A control box of 42 kg hangs at the end of a robot's beam on two identical supports, one 145 mm above the other. Sizes in mm; y runs from the box's front edge toward its rear.

- The beam's end plate and the box's wall are parallel, 30 apart. The plate has M10 threads at y 70 and 170 for each support.
- The box is 450 deep, with a 2 mm steel wall that should lie flat. It has holes for M8 screws at y 120 and 330, for M8 posts of the inner panel at y 42 and 408, and, at the upper support only, for 8 mm locating pins at y 145 and 305.
- The box's centre of mass is about 175 from the end plate.
- One person must be able to hang the box before screwing it on. It is hung empty, as the inner panel would cover its screws: about 15 kg, with the centre of mass 100 from its own wall and the top 300 above the upper support's middle.
- 600 a year.

A plain bar fills the 30 mm gap: S235 flat, 25 mm high, sawn to 430 mm so that it stays inside the box's outline. Everything else is holes.

The two M10 screws go in from the box side, with heads sunk 12 mm, so the sheet wall lies flat over them. The 17.5 mm counterbores leave 3.75 mm of bar above and below. That is enough: the box pulls at the upper bar with 42 × 9.81 × 0.175 / 0.145 = 500 N. Its middle, at y 225, lies beyond both screws, so the nearer one takes 500 × 155 / 100 = 780 N.

Four blind M8 threads take the box screws and the panel's posts directly, so no nuts are needed behind the wall. Two reamed 7.99 mm holes hold the pins tight, and the pins carry the box's weight until it is screwed on. They don't keep it from tipping: about the lower bar's bottom edge, the empty box pulls at them with 15 × 9.81 × 100 / 157.5 = 93 N, and friction on the smooth pins holds only some 0.15 × 147 = 22 N. So one hand must press the top of the box toward the beam, with 15 × 9.81 × 100 / 457.5 = 32 N, until both upper M8 screws are in. Both bars get these holes, though only the upper one gets pins. That keeps it to one part and one drilling set-up.

CAD program (CadQuery, mm):

```python
"""Hanger bar. x runs from the box's wall to the end plate; y 0 is the bar's front end, 10 behind the box's front edge; z 0 is its mid-height."""

import cadquery as cq

PITCH = {3: 0.5, 4: 0.7, 5: 0.8, 6: 1, 8: 1.25, 10: 1.5, 16: 2}
CORE = {3: 2.5, 4: 3.3, 5: 4.2, 6: 5, 8: 6.8, 10: 8.5, 16: 14}
CLEAR = {3: 3.4, 4: 4.5, 5: 5.5, 6: 6.6, 8: 9, 10: 11, 16: 17.5, 20: 22}
SINK = {4: 8.5, 5: 9.5, 6: 11, 8: 14.5, 10: 17.5}
DOWEL_PRESS = 0.01  # a pin is tight in one piece and slips into the other


def both(middle, offset):
    return (middle - offset, middle + offset)


BEAM_X = (-480, 2080)
END_T = 10
BOX_X = (-810, -520)
BOX_D = 450
BOX_T = 2
HANGER_Y, HANGER_H = (10, 440), 25
HANGER_T = BEAM_X[0] - END_T - BOX_X[1]
HANGER_L = HANGER_Y[1] - HANGER_Y[0]

# size, clamped length and y of the screws to the end plate
HANGER_SCREWS = (10, 18, (70, 170))
# diameter and y of the pins
BOX_PILOTS = (8, both(BOX_D / 2, 80))  # they carry the box's weight until it is screwed on, but don't keep it from tipping
# size, screw length and y of the screws through the box's wall
BOX_SCREWS = (8, 20, both(BOX_D / 2, 105))
PANEL_SPACERS = (8, 14, both(BOX_D / 2, 183))


def seats(ys):
    """Points on the bar's box side, at mid-height."""
    return [(0, y - HANGER_Y[0]) for y in ys]


def tap(body, size, length, ys):
    """Tapped holes: two pitches of thread and two of tap drill past the screw's tip."""
    depth = length - BOX_T + 2 * PITCH[size]
    return body.pushPoints(seats(ys)).cboreHole(CORE[size], size, depth, depth + 2 * PITCH[size])


# the workplane is the bar's box side: local x is z, local y is y, and holes run along +x
bar = (
    cq.Workplane("ZY")
    .moveTo(0, HANGER_L / 2)
    .rect(HANGER_H, HANGER_L)
    .extrude(-HANGER_T)
)

size, grip, ys = HANGER_SCREWS
bar = bar.pushPoints(seats(ys)).cboreHole(CLEAR[size], SINK[size], HANGER_T - grip)

bar = tap(bar, *BOX_SCREWS)
bar = tap(bar, *PANEL_SPACERS)

d, ys = BOX_PILOTS
bar = bar.pushPoints(seats(ys)).hole(d - DOWEL_PRESS)

result = bar
```
